- Leads purged acetylene and nitrogen from a tee to a check valve below the roof of a gas box.
- Datum: the tee's open end, which faces down. x is right, z up, in mm; all lies in one plane, parallel to the panel.
- The check valve's inlet is at x = -166, z = 182, and faces down.
- Both ends are 6.35 x 0.89 tube for orbital welding, which needs 6.35 of straight tube beside each seam.
- A clamp grips the line at x = -166, from z = 149 to 164.
- Keep clear of mounting blocks: one with its top at z = -54.5, from x = -153 to -71, and one left of x = -178, from z = 108 to 133.
- The panel is 21 behind the plane. Pipe nuts reach to 14 in front of it.
- Up to 1.5 bar, rated 17 bar; no copper or silver.
- 200 a year.

The line starts downward and has to end upward, 166 mm to the left, so it makes a flat U with two right-angle bends. One tube does it without a fitting or a weld between its ends.

It is electropolished 316L, 6.35 mm outside with a 0.9 mm wall. The bends have a 16 mm radius, two and a half diameters, so the bore stays round.

From the tee it drops 32 mm. Half of that is straight, well over the 6.35 mm that the welding head needs. The cross run then passes 19 mm above the lower mounting block. The upright leg climbs 214 mm, is straight for 198 mm, and runs through the clamp. It clears the block on its left by 9 mm.

Because both bends lie in one plane and turn the same way, the bender never turns the tube between them. At 17 bar the wall sees 1.7 x 4.55 / 1.8 = 4.3 MPa.

The model, in CadQuery:

```python
"""Vent line."""

import cadquery as cq

DEEP = 350
T = 3
TUBE = 6.35
TUBE_WALL = 0.9
BEND_R = 16
FS_HEX_Z = (15.7, 21)
FS_GASKET = 0.7
WELD_STUB, TEE_CUBE = 6.5, 8  # a micro orbital head needs 6.35 of straight tube on each side of its seam
MALE_L, TEE_ARM = FS_HEX_Z[1] + WELD_STUB, TEE_CUBE / 2 + WELD_STUB
GLAND_L, ARRESTOR_L, CHECK_L = 18.3, 84, 31.5
FEMALE_L = GLAND_L + FS_GASKET
AXIS = 11
VALVE_END = 14 + WELD_STUB
REG_END = 22 + WELD_STUB
POST_L = 10
PANEL_T = 8
RISER, LOW_RISER = (35, 34), (10, 27)  # height, and how far its two front screws lie from the line
PANEL_Y = DEEP - T - POST_L - PANEL_T
REAR, FRONT = PANEL_Y - LOW_RISER[0] - AXIS, PANEL_Y - RISER[0] - AXIS
LOOP_X = 212
REG_Z = 1150
VENT_X = -166
INLET_X, ELBOW_H = -LOOP_X, 32
TIP = VALVE_END + MALE_L  # from a valve's middle to its bead
GAUGE_Z = REG_Z + REG_END + FEMALE_L + MALE_L + TEE_ARM
ARRESTOR_Z = GAUGE_Z + TEE_ARM + FEMALE_L + ARRESTOR_L / 2
VENT_TEE_Z = ARRESTOR_Z + ARRESTOR_L / 2 + FEMALE_L + TEE_ARM
UPPER_Z = VENT_TEE_Z + TEE_ARM + VALVE_END
ROOF_BEAD = UPPER_Z + TIP
EMERGENCY_Z, NITROGEN_Z, VENT_Z = UPPER_Z - 2 * VALVE_END - CHECK_L, ROOF_BEAD - MALE_L - REG_END, VENT_TEE_Z - ELBOW_H - VALVE_END
VENT_FORK_Z = VENT_Z - TIP - FEMALE_L - ELBOW_H
CHECKS = [(INLET_X, REAR, EMERGENCY_Z + VALVE_END), (0, FRONT, NITROGEN_Z - REG_END - CHECK_L), (VENT_X, REAR, ROOF_BEAD - MALE_L - CHECK_L)]
VENT_LINE = [(0, REAR, VENT_FORK_Z - TEE_ARM), *[(x, REAR, VENT_FORK_Z - TEE_ARM - ELBOW_H) for x in (0, VENT_X)], CHECKS[2]]
points = VENT_LINE

low = points[1][2] - points[0][2]
end_x, end_z = points[3][0] - points[0][0], points[3][2] - points[0][2]

path = (
    cq.Workplane("XZ")
    .moveTo(0, 0)
    .lineTo(0, low + BEND_R)
    .tangentArcPoint((-BEND_R, low), relative=False)
    .lineTo(end_x + BEND_R, low)
    .tangentArcPoint((end_x, low + BEND_R), relative=False)
    .lineTo(end_x, end_z)
)

tube = (
    cq.Workplane("XY")
    .circle(TUBE / 2)
    .circle(TUBE / 2 - TUBE_WALL)
    .sweep(path)
)

result = tube
```
